Bottom half of a folding quadcopter's body; the insides are fitted from above. Datum: midplane x=0, y aft, z above ground, mm.
- Upper shell: joint at z=37.5 to y=-6, falling to z=15 at y=24; 3.6 mm spigots at (±17,-36), 1 deep; 3.7 mm bosses enter the pivots down to z=43.8 and 30.3.
- Arm hubs, 6.6 mm pivots: (±27.5,-23), z=37.5–46.5; (±29.5,43), z=15–33.
- Camera bracket: under z=35, screws (±10.9,-38); servo in it, top z=29.4, held down from above; pod 22.2 wide.
- Battery tunnel: z=15, screws (±15,-5.5).
- Battery: 37.4 wide, underside z=15.2, 1 mm rails at x=±9.8, leaves at y=66; latch hook 14 wide, down to z=13.9 at y=64.1.
- Boards: (±13.5,-26), z=35.5; (±6.5,-51), z=39.8.
- Floor camera 8x8, lens 5, at (0,-24); button 4.4 at (0,-13.5).
- Rear feet (±11,52); window holes 1.8 at (±6,-63); 3 mm lamps (±11.6,-57), z=40.
- Each arm lifts 0.7 N, 68 mm out; 1 m falls.
- 100,000 a year.

Nearly every neighbour sits on this shell, so one ABS moulding carries all the seats and keeps them in line. The belly wall is 1.25 mm.

The arm pivots are posts that grow from the hinge floors and end 1.5 mm above the hubs, so that the upper shell can hold their tips as well. They are hollow: a screw goes up from below and clamps a 1.4 mm web inside. The wells are formed from the belly side, so they need no slides.

The camera hangs in a recess open to the front, whose roof also carries the video board's bosses. Two slots in that roof let cooling air in, and seven more lie under the battery.

Two long ribs carry the battery. At the tail a 1.4 mm sill stands up to z = 15, for the battery's latch to catch behind. It is notched for the rails, which foul the bay's roof if the battery is upturned. The rear feet get short tangs to be pushed onto.

The part in CadQuery (millimetres):

```python
"""Lower shell."""

import math
import cadquery as cq

WALL, RIB, BELLY_WALL, SILL_T = 1.2, 1.2, 1.25, 1.4
DRAFT = 1
FIT = 0.2  # running play between mouldings
NOSE_Y, TAIL_Y = -67.6, 66
BELLY_Z = 11.5
SEAM_RAMP = (-6, 24)  # the seam falls from the front hinges' floor to the rear ones'
HULL = [  # y, half width, crown, upper bevel across and high, belly, lower bevel across and high
    (-70, 17.9, 41.2, 0.6, 0.6, 37.2, 0.5, 0.5),
    (-66, 18.8, 43.4, 0.9, 0.8, 35.4, 0.7, 0.9),
    (-58, 20.8, 47.0, 2.6, 2.2, 30.0, 3.0, 5.0),
    (-48, 22.8, 50.5, 4.3, 3.4, 22.5, 5.0, 12.0),
    (-40, 23.7, 52.3, 5.0, 3.8, 16.5, 5.5, 16.0),
    (-28, 23.9, 53.5, 5.0, 4.0, BELLY_Z, 5.0, 15.0),
    (-5, 23.9, 54.4, 5.0, 4.0, BELLY_Z, 3.0, 5.0),
    (20, 23.9, 54.7, 5.0, 4.0, BELLY_Z, 2.4, 2.4),
    (40, 23.5, 54.5, 5.0, 4.2, BELLY_Z, 2.4, 2.4),
    (50, 22.7, 53.8, 4.8, 5.0, BELLY_Z, 2.4, 2.4),
    (56, 22.1, 51.5, 4.8, 7.0, BELLY_Z, 2.4, 2.4),
    (61, 21.7, 46.5, 4.6, 7.0, BELLY_Z, 2.4, 2.4),
    (67, 21.4, 38.5, 3.0, 3.5, BELLY_Z, 2.4, 2.4),
]
HULL_STATIONS = 26
CHIN_W, CHIN_Y, CHIN_Z = 26.4, -33.5, 35  # the camera's recess
VENT_YS = range(4, 41, 6)  # under the battery
CHIN_VENT, CHIN_VENT_W, CHIN_VENT_L = (11, -48.5), 2.6, 13  # air for the video module; it leaves by the openings in which the arms swing


class Hinge:
    def __init__(self, x, y, floor, top, shoulder):
        self.x, self.y, self.floor, self.top, self.shoulder = x, y, floor, top, shoulder


FRONT = Hinge(27.5, -23, 37.5, 50, [(19, -41.8), (33.3, -28.2), (33.3, -17.6), (19, -3.8)])
REAR = Hinge(29.5, 43, 15, 36.5, [(19, 24.2), (35.8, 34.4), (35.8, 49.2), (19, 62)])
FRONT_FLOOR_T = 1.6
REAR_FLOOR_T = 1.8
PIVOT_D = 6.6
PIVOT_DROP = 2
WEB_DROP = 6.2
WEB_T = 1.4
FOOT_W = 8
FOOT_T = 4
FOOT_H = 3.5
FOOT_WALL = 0.9
REAR_FOOT = (11, 52)
TILT_Y = -48.5
TILT_Z = 25.4
SERVO_T = 8
BRACKET_SCREWS = [(-10.9, 10.5), (10.9, 10.5)]
BOSS_D, PILOT_D, CLEAR_D, HEAD_D = 3.8, 1.35, 2, 3.8  # for 1.7 mm tapping screws
SMALL_BOSS_D = 3.2
SMALL_PILOT_D = 1.1
FRONT_SCREW, TUNNEL_SCREW = (17, -36), (15, -5.5)
SPIGOT, TAB_Y = 1, -47
FRONT_SCREW_Z, TUNNEL_SCREW_Z = FRONT.floor - SPIGOT - WALL, REAR.floor - WALL
PACK_Z = 15.2
KEY_RAIL_X, KEY_RAIL_H = 9.8, 1  # the tail's sill takes these rails one way up only
BOARD_Z = 35.5
BOARD_POST = (13.5, -26)
POWER_Y, POWER_D, POWER_GUIDE_Z = -13.5, 4.4, 20
FLOW_Y, FLOW_W, FLOW_LENS, FLOW_Z = -24, 8, 5, 14.5
WIFI_Z = 39.8
WIFI_SCREW = (6.5, -51)
LAMP = (11.6, -57, 40)
WINDOW_PIN, WINDOW_PIN_D = (6, -63), 1.6
CAMERA_WIRE_Y, SERVO_WIRE_Y = -56.5, -38.6
CAMERA_SLOT, SERVO_SLOT = (15, 3), (7, 4.2)  # the servo's plug passes


def tan(degrees):
    return math.tan(math.radians(degrees))


def pair(*places):
    """Each place on the left side and on the right."""
    return [(side * p[0], *p[1:]) for p in places for side in (1, -1)]


def put(body, places):
    """A copy of the body at each place."""
    solid = body.solids().val()
    return cq.Workplane(obj=cq.Compound.makeCompound([solid.moved(cq.Location((x, y, 0))) for x, y in places]))


def turned(corners, places):
    """A half section (r, z), revolved about an upright axis at each place."""
    return put(cq.Workplane("XZ").polyline(corners).close().revolve(360, (0, 0), (0, 1)), places)


def boss(places, d, z0, z1, draft=0.5):
    """Round bosses or holes, d across at z0, that widen toward z1."""
    wide = d + 2 * abs(z1 - z0) * tan(draft)
    return turned([(0, z0), (d / 2, z0), (wide / 2, z1), (0, z1)], places)


def pad(places, w, l, z0, z1, draft=0.5, r=0):
    """Ribs, pads or pockets, w by l at z0, that widen toward z1."""
    more = abs(z1 - z0) * tan(draft)
    outline = cq.Sketch().rect(w + 2 * more, l + 2 * more)
    if r:
        outline = outline.vertices().fillet(r + more).reset()
    return put(cq.Workplane("XY", origin=(0, 0, z1)).placeSketch(outline).extrude(z0 - z1, taper=draft), places)


def hull_row(y):
    """The sizes of HULL at y, on curves that never overshoot its rows."""
    k = min(max(sum(r[0] <= y for r in HULL) - 1, 0), len(HULL) - 2)
    rates = [[(v - u) / (b[0] - a[0]) for u, v in zip(a, b)] for a, b in zip(HULL, HULL[1:])]
    slopes = [rates[0], *([2 * p * q / (p + q) if p * q > 0 else 0 for p, q in zip(a, b)] for a, b in zip(rates, rates[1:])), rates[-1]]
    h = HULL[k + 1][0] - HULL[k][0]
    t = (y - HULL[k][0]) / h
    return [(1 + 2 * t) * (1 - t) ** 2 * a + t * (1 - t) ** 2 * h * p + t * t * (3 - 2 * t) * b + t * t * (t - 1) * h * q
            for a, b, p, q in zip(HULL[k], HULL[k + 1], slopes[k], slopes[k + 1])]


def seam_z(y):
    return FRONT.floor + (REAR.floor - FRONT.floor) * min(max((y - SEAM_RAMP[0]) / (SEAM_RAMP[1] - SEAM_RAMP[0]), 0), 1)


def hull_section(y, inset):
    """The lower shell's section: drafted sides, rounded bevels, and the belly."""
    row, ahead, behind = hull_row(y), hull_row(y - 0.5), hull_row(y + 0.5)
    steep = lambda k: math.hypot(1, behind[k] - ahead[k])
    seam_half = row[1] + (FRONT.floor - seam_z(y)) * tan(DRAFT) - inset * steep(1)
    top = row[5] + inset * steep(5)
    bevel = math.degrees(math.atan2(row[6], row[7]))
    wide, high = (max(row[k] - inset * (1 - tan(angle / 2)), 0.4) for k, angle in ((6, 90 - bevel), (7, bevel)))
    side = lambda z: cq.Vector(seam_half + (z - seam_z(y)) * tan(DRAFT), y, z)
    hem, chine = side(48), side(top + high)
    edge, peak = cq.Vector(chine.x - wide, y, top), cq.Vector(0, y, top)
    blend = 0.38 * min(wide, high)
    toward = lambda a, b: a + (b - a).normalized() * blend
    runs = [[hem, toward(chine, hem)], [toward(chine, hem), chine, toward(chine, edge)], [toward(chine, edge), toward(edge, chine)],
            [toward(edge, chine), edge, toward(edge, peak)]]
    flip = lambda p: cq.Vector(-p.x, p.y, p.z)
    runs += [[runs[-1][-1], peak, flip(runs[-1][-1])], *([flip(p) for p in run[::-1]] for run in runs[::-1]), [flip(hem), hem]]
    return cq.Wire.assembleEdges([cq.Edge.makeBezier(run) for run in runs])


def hull(inset=0):
    first, last = HULL[0][0], HULL[-1][0]
    sections = [hull_section(first + (last - first) * k / (HULL_STATIONS - 1), inset) for k in range(HULL_STATIONS)]
    return cq.Workplane(obj=cq.Solid.makeLoft(sections))


def seam():
    """The seam between the shells in side view, nose to tail."""
    return [(NOSE_Y, FRONT.floor), (SEAM_RAMP[0], FRONT.floor), (SEAM_RAMP[1], REAR.floor), (TAIL_Y, REAR.floor)]


def shoulder(hinge, z0, z1, bevel=0):
    """A hinge's shoulder on both sides, drafted from z0 to z1."""
    plan = cq.Sketch().polygon([*hinge.shoulder, hinge.shoulder[0]]).vertices(">X").fillet(4).reset()
    block = cq.Workplane("XY", origin=(0, 0, z0)).placeSketch(plan).extrude(z1 - z0, taper=DRAFT)
    if bevel:
        block = block.faces("<Z").edges("not <X").chamfer(bevel)
    return block.mirror("YZ", union=True)


def pivot_r(height):
    """A pivot post's radius, so high over its floor."""
    return PIVOT_D / 2 - height * tan(0.5)


def pivot_screw(hinge):
    """Where the head of a pivot's screw bears, inside the post."""
    return hinge.x, hinge.y, hinge.top - WEB_DROP - WEB_T


def chin(more=0):
    """The camera's recess under the nose."""
    return pad([(0, CHIN_Y - 25)], CHIN_W + 2 * more, 50 + 2 * more, CHIN_Z + more, 5, draft=DRAFT, r=2 + more)


def make_lower_shell():
    floor, ceiling, hinges = BELLY_Z + WALL / 2, CHIN_Z + BELLY_WALL, (FRONT, REAR)

    ribs = (
        pad(pair((12, 32)), RIB, 68, REAR.floor, 5, draft=0)  # carry the battery
        .union(pad(pair((19, 27), (19, 58)), 14, RIB + 0.1, REAR.floor, 5, draft=0))  # carry the tunnel
        .union(chin(BELLY_WALL))
        .union(pad(pair((FRONT_SCREW[0] - 3, FRONT_SCREW[1])), 12.2, 6.2, FRONT.floor + 1, 5, r=3))  # screw towers
        .union(pad(pair((22.3, TAB_Y)), 6, RIB + 0.2, FRONT.floor + 1, 5))
    )
    inside = cq.Workplane("XY", origin=(0, NOSE_Y + 2, 0)).box(80, TAIL_Y - SILL_T - NOSE_Y - 2, 60, centered=(True, False, False))
    room = hull(BELLY_WALL).intersect(inside).cut(ribs)

    fittings = cq.Workplane("XY")
    for hinge in hinges:  # pivot posts
        top = hinge.top - PIVOT_DROP
        r = pivot_r(top - hinge.floor)
        post = [(0, hinge.floor - 0.5), (pivot_r(-0.5), hinge.floor - 0.5), (r, top - 0.3), (r - 0.3, top), (0, top)]
        fittings = fittings.union(turned(post, pair((hinge.x, hinge.y))))
    fittings = (
        fittings
        .union(pad(pair((hull_row(TAB_Y)[1] - WALL - 1, TAB_Y)), 1.4, RIB, FRONT.floor + 1.5, FRONT.floor - 1, draft=0))  # locate the upper shell
        .union(pad(pair(REAR_FOOT), FOOT_W, FOOT_T, FOOT_H, floor, draft=7, r=1.2))
        .union(pad(pair(REAR_FOOT), FOOT_W - 2 * FOOT_WALL, FOOT_T - 2 * FOOT_WALL, 1, FOOT_H + 0.5, draft=0, r=0.4))  # the tang that a foot is pushed onto
        .union(boss(pair(TUNNEL_SCREW), HEAD_D + 2.5, REAR.floor, floor))
        .union(boss(pair(BOARD_POST), BOSS_D, BOARD_Z, floor + 0.2))
        .union(boss(pair(WIFI_SCREW), SMALL_BOSS_D, WIFI_Z, ceiling - 0.5))
        .union(pad([(0, TILT_Y), (0, TILT_Y + 6.5)], 10, RIB, TILT_Z + SERVO_T / 2 + 0.05, CHIN_Z + 0.5))  # hold the servo down
        .union(boss(pair(WINDOW_PIN), 3.4, FRONT.floor, ceiling - 0.5, draft=0))
        .union(boss(pair(WINDOW_PIN), WINDOW_PIN_D, FRONT.floor + 1.8, FRONT.floor - 0.5, draft=0))
        .union(pad(pair((LAMP[0], LAMP[1] - 2)), 5.4, 1.4, LAMP[2], ceiling - 0.5))  # lamp cradles
        .cut(cq.Workplane("XZ", origin=(0, LAMP[1], 0)).pushPoints(pair((LAMP[0], LAMP[2]))).circle(3.05 / 2).extrude(4))
        .union(pad([(0, FLOW_Y)], FLOW_W + 2.8, FLOW_W + 2.8, FLOW_Z + 2.8, floor + 0.2, r=1.2))
        .cut(pad([(0, FLOW_Y)], FLOW_W + 0.3, FLOW_W + 0.3, FLOW_Z, FLOW_Z + 4, draft=0))
        .union(boss([(0, POWER_Y)], POWER_D + FIT + 2.5, POWER_GUIDE_Z, floor))
    )

    holes = (
        pad(pair(REAR_FOOT), FOOT_W - 2.2, FOOT_T - 2.2, FOOT_H + 1.5, REAR.floor + 1, draft=6, r=0.4)
        .union(boss(pair(FRONT_SCREW), BOSS_D - 0.05, FRONT.floor - SPIGOT, FRONT.floor + 1, draft=0))
    )
    for *place, z in ((*FRONT_SCREW, FRONT_SCREW_Z), (*TUNNEL_SCREW, TUNNEL_SCREW_Z), *map(pivot_screw, hinges)):
        holes = holes.union(boss(pair(place), HEAD_D, z, 8))
        holes = holes.union(boss(pair(place), CLEAR_D, z - 1, z + 2, draft=0))
    for hinge in hinges:
        holes = holes.union(boss(pair((hinge.x, hinge.y)), BOSS_D + FIT, hinge.top - WEB_DROP, hinge.top))
    bracket_screws = [(x, TILT_Y + y) for x, y in BRACKET_SCREWS]
    holes = (
        holes
        .union(boss(pair(BOARD_POST), PILOT_D, BOARD_Z - 6, BOARD_Z + 1, draft=0))
        .union(boss(pair(WIFI_SCREW), SMALL_PILOT_D, ceiling - 0.2, WIFI_Z + 1, draft=0))
        .union(boss(bracket_screws, CLEAR_D, CHIN_Z - 1, ceiling + 1, draft=0))
        .union(boss(bracket_screws, HEAD_D, ceiling, FRONT.floor + 1))
    )
    for places, size in (([(0, CAMERA_WIRE_Y)], CAMERA_SLOT), ([(0, SERVO_WIRE_Y)], SERVO_SLOT), (pair(CHIN_VENT), (CHIN_VENT_W, CHIN_VENT_L))):
        holes = holes.union(pad(places, *size, CHIN_Z - 1, ceiling + 1, draft=0, r=1))
    holes = (
        holes
        .union(pad(pair((KEY_RAIL_X, TAIL_Y - SILL_T / 2)), RIB + 3 * FIT, SILL_T + 1, PACK_Z - KEY_RAIL_H - 2 * FIT, REAR.floor + 1))
        .union(boss([(0, FLOW_Y)], FLOW_LENS + 1.4, FLOW_Z + 1, 8))
        .union(boss([(0, POWER_Y)], POWER_D + FIT, POWER_GUIDE_Z + 0.01, 8))
        .union(pad([(0, y) for y in VENT_YS], 18, 2, BELLY_Z - 1, BELLY_Z + 2, draft=0, r=0.9))
    )

    below_seam = cq.Workplane("YZ").polyline([(NOSE_Y + 0.6, 0), *seam(), (TAIL_Y - 0.3, 0)]).close().extrude(40, both=True)
    return (
        hull()
        .union(shoulder(FRONT, FRONT.floor + 1, FRONT.floor - FRONT_FLOOR_T))
        .union(shoulder(REAR, REAR.floor + 1, REAR.floor - REAR_FLOOR_T, bevel=0.5))
        .intersect(below_seam)
        .cut(chin())
        .cut(room)
        .union(fittings)
        .cut(holes)
    )


result = make_lower_shell()
```
